A robot arm stands on a pedestal made of two square plates, 250 x 250 mm, held 355 mm apart by a post at each corner. An M8 tie rod runs through each post's middle, 105 mm from the plates' centre lines both ways, and is tightened to about 10 kN. Cover panels lie against the plates' edges, 20 mm from the rod's axis on two sides. The arm can tip the upper plate with 300 N m in any direction. The pedestal works outdoors, and 80 posts are needed a year.

The post only has to keep the plates apart and square while the rod clamps them. Tipping is worst across a diagonal, where one post takes it over 297 mm: 300 / 0.297 = 1.0 kN, far below the rod's 10 kN, so the joints stay closed.

Slotted 6063-T6 profile, sawn to 355 mm, does this with no other machining. At 40 x 40 mm its outer faces come flush with the plates' edges, and one of them backs a panel. The section has about 1,010 mm² of metal, so the clamp load gives 10 MPa.

The core is 16 mm square, too wide to locate an 8 mm rod. Four ribs, 3 mm thick, reach in to leave 8.4 mm across, so the post centres itself on the rod along its whole length. Both ends are plain: square saw cuts and four equal lengths are what set the upper plate level.

CAD program (CadQuery, mm):

```python
"""Pedestal post. Slotted aluminium profile; four ribs in its core centre it on the tie rod."""

import cadquery as cq

GUIDE_Z = 165
BLOCK_H = 30
RISER_H = 25
POST = 40
CARRIAGE_Z, CARRIAGE_T, ARM_PLATE_T, ARM_Z = GUIDE_Z + BLOCK_H + RISER_H, 15, 20, 610
POST_L = ARM_Z - ARM_PLATE_T - CARRIAGE_Z - CARRIAGE_T


def quartered(points):
    return [(x * c - y * s, x * s + y * c) for c, s in ((1, 0), (0, 1), (-1, 0), (0, -1)) for x, y in points]


POST_SECTION = quartered([(POST / 2, -POST / 2), (POST / 2, -4), (POST / 2 - 3, -4), (POST / 2 - 3, -7), (POST / 2 - 8, -7), (POST / 2 - 8, 7), (POST / 2 - 3, 7), (POST / 2 - 3, 4), (POST / 2, 4)])
POST_CORE = quartered([(8, -8), (8, -1.5), (4.2, -1.5), (4.2, 1.5), (8, 1.5)])

result = (
    cq.Workplane("XY")
    .polyline(POST_SECTION).close()
    .polyline(POST_CORE).close()
    .extrude(POST_L)
)
```
